Close the front of the electronics hood on a greenhouse robot. The hood overhangs at head height, 1.77 m up, and brushes past leaves, so nothing sharp, please.

Measure from the front edge of the hood's side sheets: forward, up from their lower edge, and sideways from the centre line. The side sheets' outer faces are at ±267.3, and they are 304 high. The roof frame's side rails take an M6 screw on each side, 21 forward and 24 up. The roof lifts off with M4 nuts 291 up: one on each side, 21 forward, and two at the front, ±130 from the centre. Roof and floor sheets will be cut to your plan. A foam guard will be stuck round the lower edge. A reset button in the floor, 69 forward, must stay inside. The operator's shelf below ends 143 forward; don't pass it.

Expect hand pushes and condensation. Five a year.

One wrapped sheet avoids seams at the front, where water and leaves arrive. I use 0.8 mm 5052-H32, laser-cut flat, bent at four upright corners and powder-coated white.

The front lies 123 mm forward, past the reset button and 20 mm short of the shelf's edge. Square corners would catch leaves and heads, so each is cut off by a slanting face, 83 mm wide across the cart and 40 degrees to the front. The bends then turn only 40 and 50 degrees, on a 25 mm outside radius. The lower edge is still a bare 0.8 mm at head height, and could cut: it must be deburred before coating, and the robot mustn't run until your foam guard is on.

The sheet ends 1 mm short of each side sheet, which leaves a gap for a seal. Holes of 6.6 mm meet the rails' screws, and 4.5 mm holes meet the roof's four nuts. Thin sheet will do because the roof's edge backs it at the top and the floor's edge at the bottom.

The part in CadQuery (millimetres):

```python
"""Hood nose. Forward is -y: the side sheets' front edge is at y = -309, and their lower edge at z = 0. The aisle is at +x, the crop at -x."""

import math
import cadquery as cq

POST_X = 245
WALL_X = POST_X + 20
EAVES, ROOF = 1770, 2070
ROOF_RAIL_Z = EAVES + 20
PANEL_T = 1.5
HOOD_T = 0.8
FLOOR_T = 4
HOOD_SEAM_Y = -310
HOOD_BOTTOM = EAVES - FLOOR_T
HOOD_X = WALL_X + PANEL_T + HOOD_T
HOOD_H = ROOF - HOOD_BOTTOM
NOSE_Y, NOSE_CUT, NOSE_ANGLE, NOSE_R = -432, 83, 40, 25
NOSE_CORNER_Y = NOSE_Y + NOSE_CUT * math.tan(math.radians(NOSE_ANGLE))
NOSE_SCREW_Y = -330
HOOD_END_XS = (-130, 130)
ROOF_SCREW_Z = ROOF - 13


def nose_points(inset, aisle_y, crop_y):
    """The hood's plan from the crop side round to the aisle side, so far inside its outer face."""
    a = math.radians(NOSE_ANGLE)
    side = (HOOD_X - inset, NOSE_CORNER_Y + inset * math.tan(math.pi / 4 - a / 2))
    front = (HOOD_X - NOSE_CUT - inset * math.tan(a / 2), NOSE_Y + inset)
    return [(-side[0], crop_y), (-side[0], side[1]), (-front[0], front[1]), front, side, (side[0], aisle_y)]


def nose_block(inset):
    """The nose as a solid block, so far inside its outer face, with its bends rounded."""
    return (
        cq.Workplane("XY")
        .polyline(nose_points(inset, HOOD_SEAM_Y, HOOD_SEAM_Y))
        .close()
        .extrude(HOOD_H)
        .edges("|Z and (not >Y)")
        .fillet(NOSE_R - inset)
    )


nose = nose_block(0).cut(nose_block(HOOD_T))

for d, z in ((6.6, ROOF_RAIL_Z), (4.5, ROOF_SCREW_Z)):
    side_holes = (
        cq.Workplane("YZ")
        .center(NOSE_SCREW_Y, z - HOOD_BOTTOM)
        .circle(d / 2)
        .extrude(HOOD_X, both=True)
    )
    nose = nose.cut(side_holes)

front_holes = (
    cq.Workplane("XZ", origin=(0, NOSE_Y, 0))
    .pushPoints([(x, ROOF_SCREW_Z - HOOD_BOTTOM) for x in HOOD_END_XS])
    .circle(4.5 / 2)
    .extrude(-HOOD_T)
)
nose = nose.cut(front_holes)

result = nose
```
